- With this hand lever the user of a rebar bender opens the valve that lets the ram go back.
- Datum: the valve spool's upright axis, z = 0 on the washer that the lever rests on.
- Spool end: a 6 mm square, its corners turned to 7.5 mm, from z = 0 to 11, with 0.5 mm radii at its foot. An M6 stud follows, with spring washer and dome nut.
- Motion: 60° in a level plane, between fixed stops.
- Torque: about 0.5 N m, still to be tested. The hand force must stay below 50 N.
- Overload: 150 N at the handhold, against a stop.
- Reach: at most 95 mm from the spool, or the tool no longer fits its box.
- Used outdoors with dirty or gloved hands, up to 500 times a day.
- 3,000 a year.

A round lever comes off a lathe almost finished, so I turn it from free-cutting steel and chrome plate it against rust.

It reaches 69 mm from the spool. The handhold is the last 35 mm, 12.5 mm thick, with its middle at 51.5 mm. There 0.5 N m takes 10 N, a fifth of what is allowed.

The hub is a 16 mm ball cut flat to 12 mm. That is 1 mm more than the spool's square, so the nut clamps the hub and not the end of the square. The hole is 6.1 mm square. A countersink under it clears the radii at the square's foot; without it the hub would ride up on them.

The neck is thinnest just beyond the ball, about 8.6 mm. An overload of 150 N bends it there with 150 x 42.6 = 6.4 N m, or about 100 MPa. A 4 mm radius leads from neck to ball. A finger ring, 14.4 mm across, stands on the neck.

CAD program (OpenSCAD, mm):

```openscad
// Release lever. Origin at the hub's centre.

$fn = 96;

SIDES = [-1, 1];
SQUARE = 6;
SQUARE_SINK_D = 8.8;
LEVER_BALL_D = 16;
LEVER_GRIP_D = 12.5;
LEVER_GRIP_L = 35;
LEVER_RING = [16.5, 18.2];
LEVER_RING_R = 7.2;
LEVER_HUB_H = 12;
LEVER_L = 69;
eps = 0.01;

// Ball and neck, with a fillet between them, as (radius, x)
module hub_section() {
    offset(r = -4) offset(delta = 4) {
        circle(d = LEVER_BALL_D);
        polygon([[-4, 4], [4, 4], [4.7, LEVER_RING[0]], [4.7, LEVER_RING[1]], [-4, LEVER_RING[1]]]);
    }
}

// Finger ring with rounded rim, as (radius, x)
module ring_section(r = 0.7) {
    hull() {
        translate([0, LEVER_RING[0]]) square([1, LEVER_RING[1] - LEVER_RING[0]]);
        for (x = [LEVER_RING[0] + r, LEVER_RING[1] - r])
            translate([LEVER_RING_R - r, x]) circle(r);
    }
}

// Tapered shank and grip, as (radius, x)
module grip_section() {
    grip = LEVER_GRIP_D / 2;
    start = LEVER_L - LEVER_GRIP_L;
    polygon([
        [0, LEVER_RING[0]], [4.8, LEVER_RING[0]], [4.8, LEVER_RING[1]],
        [5.7, start - 2], [grip, start], [grip, LEVER_L - 1],
        [grip - 1, LEVER_L], [0, LEVER_L]
    ]);
}

// The lever as turned: ball hub, finger ring and grip, whose knurl is not drawn.
module lever_body() {
    rotate([0, 90, 0])
        rotate_extrude()
            intersection() {
                union() {
                    hub_section();
                    ring_section();
                    grip_section();
                }
                translate([0, -LEVER_BALL_D]) square([LEVER_BALL_D, LEVER_L + 2 * LEVER_BALL_D]);
            }
}

difference() {
    lever_body();

    // Flats of the hub
    for (side = SIDES)
        translate([0, 0, side * (LEVER_HUB_H + 3) / 2])
            cylinder(d = LEVER_BALL_D, h = 3, center = true);

    // Sink of the square
    translate([0, 0, -LEVER_HUB_H / 2 - eps])
        cylinder(r1 = SQUARE_SINK_D / 2 + eps, r2 = SQUARE_SINK_D / 2 - 2, h = 2 + eps);

    // Square hole
    linear_extrude(2 * LEVER_HUB_H, center = true)
        offset(r = 1) square(SQUARE + 0.1 - 2, center = true);
}
```
